A drone motor's shaft runs in two 6004 ball bearings. A screw in the shaft's end clamps their inner rings against the rotor with up to 12 kN. Something must carry that force from one inner ring to the other, or tightening the screw would load the balls.

The shaft is 20.01 mm. The inner rings are 20 mm in the bore and 27 mm outside, and their facing sides must stand 24 mm apart. The part turns with the shaft, inside a fixed bore of 38 mm and a fixed washer with a 35 mm hole, and mustn't touch the bearings' seals. Top speed is 2,300 rpm. Some damp gets in.

Four motors per aircraft means 8,000 a year.

The job calls for a plain sleeve with two square, parallel ends. Its length is the 24 mm between the rings; ends out of square would tilt the rings and bend the shaft.

Outside it measures 25.4 mm, so it presses only on the 27 mm inner rings and stays off the seals, with 4.8 mm of air to the fixed washer. The 20.2 mm bore slides over the shaft. Its section is 186 mm², so 12 kN makes 64 MPa, which stainless steel carries easily.

Stainless steel 303 resists the damp and cuts cleanly. The sleeve is turned from tube of the finished outside diameter, so the lathe only bores it, faces it and parts it off.

The part in CadQuery (millimetres):

```python
"""Bearing spacer."""

import cadquery as cq


def make_washer(bore, outside, thickness):
    return cq.Workplane("XY").circle(outside / 2).circle(bore / 2).extrude(thickness)


BEARING = (20, 27, 42, 12)  # 6004-2RS C3: bore, inner ring, outside, width
LOW_BEARING = 66
TOWER_TOP = 114
SPACER = (20.2, 25.4, TOWER_TOP - LOW_BEARING - 2 * BEARING[3])  # between the inner rings: bore, outside, length

result = make_washer(*SPACER)
```
